A servo motor drives a reducer some way off, on the same axis, and this shaft joins them. The robot uses it at two joints, so we need 800 a year.

Measure from the mouth of the reducer's socket. The motor's socket faces it, with its mouth at 94 mm. Both sockets are 32 deep and broached for an involute spline of module 1 with 27 teeth and a pressure angle of 20°. Between them the shaft passes an oil seal for a 30 mm shaft. The seal sits at 66 to 73 mm at one joint and at 72 to 79 mm at the other; next to it the passage is 44 mm across. The reducer side is full of oil, the motor side must stay dry.

Torque reverses all day: 36 N m steady, 90 N m at peak, up to 3,000 rpm. The seal is already in its housing when the shaft is pushed through it from the motor's side, reducer end first.

Two sockets 94 mm apart and 32 deep each leave room for 158 mm; the shaft is 157.6 long, so it can't jam between motor and reducer. It is turned from 16MnCr5, hobbed at both ends and case-hardened, because the splines reverse under load and the seal needs a hard track.

Each end has 26 mm of teeth, then an 11 mm neck where the hob runs out. The neck is the weakest place: about 24 mm thick, it sees 16 × 90,000 / (π × 24³) = 33 MPa at peak torque. The teeth have only 0.03 mm of side play, since play here shows at the joint on each reversal.

The middle is 30 mm thick and ground where the seal runs. It is plain for 83 mm, which covers both seal positions, so one shaft serves both joints. The spline tips are 29 mm across, less than the track, and the track's ends are chamfered 1 mm. That alone doesn't protect the seal: its free lip is only about 28.5 mm across, so the teeth would scrape it, and oil could then reach the motor. Fit the shaft through a thin, smooth sleeve, 30.2 mm inside and 31 mm outside, which is set in the seal first and then drawn off over the shaft's motor end. The sleeve's front edge is wider than the free lip too, so bevel it outside and set the sleeve in from the motor's side on a greased plug, whose nose tapers to 27 mm; draw the plug out before the shaft goes in. Both ends are splined alike.

The model, in build123d:

```python
"""Input shaft. z = 0 is its reducer end, 31.8 mm inside the mouth of the reducer's socket; z runs toward the motor."""

import math
from collections import namedtuple
from functools import cache
from build123d import *

METRIC = {3: (0.5, 5.5, 2.5, 3.4), 4: (0.7, 7, 3, 4.5), 5: (0.8, 8.5, 4, 5.5), 6: (1, 10, 5, 6.6), 8: (1.25, 13, 6, 9),
          10: (1.5, 16, 8, 11), 12: (1.75, 18, 10, 13.5), 16: (2, 24, 14, 17.5), 20: (2.5, 30, 17, 22), 24: (3, 36, 19, 25)}
TAP_DRILL = {3: 2.5, 4: 3.3, 5: 4.2, 6: 5, 8: 6.8, 10: 8.5, 12: 10.2, 16: 14, 20: 17.5, 24: 21}
SUNK_HEAD = 2.24  # countersunk heads, in diameters
WAYS = {"+x": Vector(1, 0, 0), "-x": Vector(-1, 0, 0), "+y": Vector(0, 1, 0), "-y": Vector(0, -1, 0), "+z": Vector(0, 0, 1), "-z": Vector(0, 0, -1)}
Seat = namedtuple("Seat", "way floor top d centre lead island", defaults=((0, 0), 0, 0))
Holes = namedtuple("Holes", "way level points d depth kind", defaults=("drill",))
Slanted = namedtuple("Slanted", "holes plane")  # one hole, down the normal of a plane
Slots = namedtuple("Slots", "way level points width travel depth")  # milled, along the second coordinate
Spline = namedtuple("Spline", "module teeth")


def polar(r, angle, centre=(0, 0)):
    return centre[0] + r * math.cos(math.radians(angle)), centre[1] + r * math.sin(math.radians(angle))


def spot(way, level, centre=(0, 0)):
    """The point at level along an axis; centre holds its other two coordinates, in the order x, y, z."""
    u, v = centre
    return {"x": Vector(level, u, v), "y": Vector(u, level, v), "z": Vector(u, v, level)}[way[-1]]


def facing(way, level=0, centre=(0, 0)):
    return Plane(origin=spot(way, level, centre), x_dir=(0, 1, 0) if way[-1] == "x" else (1, 0, 0), z_dir=WAYS[way])


def outline(points, way="+z", level=0, radius=0):
    """A flat face through points, square to an axis, with its corners rounded."""
    face = Face(Wire.make_polygon([spot(way, level, p) for p in points]))
    return face.fillet_2d(radius, face.vertices()) if radius else face


def chamfered(profile):
    """A closed half section (radius, z); a third number breaks that corner by so much."""
    points = []
    for before, here, after in zip([profile[-1], *profile], profile, [*profile[1:], profile[0]]):
        for other in (before, after) if len(here) > 2 else ():
            share = here[2] / math.dist(here[:2], other[:2])
            points.append((here[0] + (other[0] - here[0]) * share, here[1] + (other[1] - here[1]) * share))
        points += [here] if len(here) == 2 else []
    return points


def half_section(profile):
    return outline(chamfered(profile), "+y")


def spun(profile, plane=Plane.XY, radius=0):
    """The half section turned about the plane's normal; radius rounds its corners off the axis."""
    face = half_section(profile)
    face = face.fillet_2d(radius, [v for v in face.vertices() if v.X > 0.01]) if radius else face
    return Solid.revolve(face, 360, Axis.Z).moved(plane.location)


def drill_depth(holes):
    """Under a blind thread the drill goes two pitches deeper."""
    return holes.depth + 2 * METRIC[holes.d][0] if holes.kind == "tap" else holes.depth


def hole_tool(holes, plane):
    r, point = holes.d / 2, math.tan(math.radians(20))
    if holes.kind == "tap":
        core, deep = TAP_DRILL[holes.d] / 2, drill_depth(holes)
        low = [(r, -holes.depth), (core, -holes.depth), (core, -deep), (0, -deep - core * point)]
    else:
        low = [(r, -holes.depth), (0, -holes.depth - (0 if holes.kind == "flat" else r * point))]
    head = SUNK_HEAD * math.floor(holes.d) / 2 + 0.1
    return spun([(0, 0), *([(head, 0), (r, r - head)] if holes.kind == "sink" else [(r, 0)]), *low], plane)


def seat_tool(seat):
    r, high = seat.d / 2, abs(seat.top - seat.floor)
    mouth = [(r, high - seat.lead), (r + seat.lead, high)] if seat.lead else [(r, high)]
    return spun([(seat.island / 2, 0), (r, 0), *mouth, (seat.island / 2, high)], facing(seat.way, seat.floor, seat.centre))


def slot_tool(slots, at):
    r, half = slots.width / 2, slots.travel / 2
    rim = [edge for s in (1, -1) for edge in (Edge.make_line((s * r, -s * half), (s * r, s * half)), Edge.make_three_point_arc((s * r, s * half), (0, s * (half + r)), (-s * r, s * half)))]
    return Solid.extrude(Face(Wire(rim)), (0, 0, -slots.depth)).moved(facing(slots.way, slots.level, at).location)


def machine(*features):
    """Takes the seats, the slots, then the holes, out of the part that is being built."""
    seats = [seat_tool(cut) for cut in features if isinstance(cut, Seat)]
    holes = [hole_tool(cut, facing(cut.way, cut.level, p)) for cut in features if isinstance(cut, Holes) for p in cut.points]
    slanted = [hole_tool(cut.holes, cut.plane) for cut in features if isinstance(cut, Slanted)]
    slots = [slot_tool(cut, p) for cut in features if isinstance(cut, Slots) for p in cut.points]
    for tools in filter(None, (seats, slots, holes + slanted)):
        add(tools, mode=Mode.SUBTRACT, clean=False)


SPLINE_PLAY = 0.03  # a close side fit


def involute(radius, base):
    angle = math.acos(min(base / radius, 1))
    return math.tan(angle) - angle


def tooth_half(radius, module, teeth, play):
    """Half the angle, in radians, of a 20 degree involute tooth at that radius."""
    pitch = module * teeth / 2
    base = pitch * math.cos(math.radians(20))
    return (math.pi * module / 2 - play) / (2 * pitch) + involute(pitch, base) - involute(radius, base)


def spline_radius(spline, modules=1):
    return spline.module * (spline.teeth / 2 + modules)


def spline_points(spline, hub=False):
    """The outline of a hobbed spline, or of the broached hub that takes it; a tooth lies on +x."""
    radii = [spline_radius(spline, k) for k in ((-0.75, 0, 1.15) if hub else (-1.25, 0, 1))]
    flank = [(r, math.degrees(tooth_half(r, *spline, 0 if hub else SPLINE_PLAY))) for r in radii]
    return [polar(r, 360 * k / spline.teeth + side * half) for k in range(spline.teeth) for side in (-1, 1) for r, half in flank[::-side]]


def hob(spline, start, end):
    gaps = Face(Wire.make_circle(spline_radius(spline, 3), Plane.XY.offset(start)), [outline(spline_points(spline), level=start).outer_wire()])
    extrude(gaps, end - start, dir=(0, 0, 1), mode=Mode.SUBTRACT)


def run_out(spline):
    return math.ceil(10.5 * math.sqrt(spline.module))


def splined_end(spline, end, length, inward):
    """Half section of a shaft end, from its tip inward: the spline, then the neck where the hob runs out."""
    tip, neck = spline_radius(spline), round(spline_radius(spline, -1.25) - 0.2, 1)
    return [(tip, end, 0.5), (tip, end + inward * length), (neck, end + inward * length), (neck, end + inward * (length + run_out(spline)))]


MOTOR_NOSE = 10
SOCKET_DEPTH = 32
Reducer = namedtuple("Reducer", "flange_d flange pcd count pilot pilot_length back_d back carrier gear")
BIG_REDUCER = Reducer(flange_d=395, flange=28, pcd=374, count=24, pilot=353, pilot_length=24, back_d=326, back=76, carrier=300, gear=-76)
INPUT_SPLINE = Spline(1, 27)
INPUT_SHAFT_D = 30
REDUCER_Y = 100
A2_MOTOR_Y = -80
INPUT_LENGTH = REDUCER_Y + BIG_REDUCER.gear - A2_MOTOR_Y - MOTOR_NOSE + 2 * SOCKET_DEPTH - 0.4
INPUT_SPLINED = 26


def input_profile(length):
    r, neck = INPUT_SHAFT_D / 2, INPUT_SPLINED + run_out(INPUT_SPLINE)
    return [(0, 0), *splined_end(INPUT_SPLINE, 0, INPUT_SPLINED, 1), (r, neck, 1), (r, length - neck, 1), *splined_end(INPUT_SPLINE, length, INPUT_SPLINED, -1)[::-1], (0, length)]


def splined_shaft(profile, splines, *cuts):
    with BuildPart() as shaft:
        revolve(half_section(profile), Axis.Z)
        for spline, start, end in splines:
            hob(spline, start, end)
        machine(*cuts)
    return shaft.part


def input_splines(length):
    return [(INPUT_SPLINE, 0, INPUT_SPLINED), (INPUT_SPLINE, length - INPUT_SPLINED, length)]


@cache
def make_input_shaft():
    return splined_shaft(input_profile(INPUT_LENGTH), input_splines(INPUT_LENGTH))


result = make_input_shaft()
```
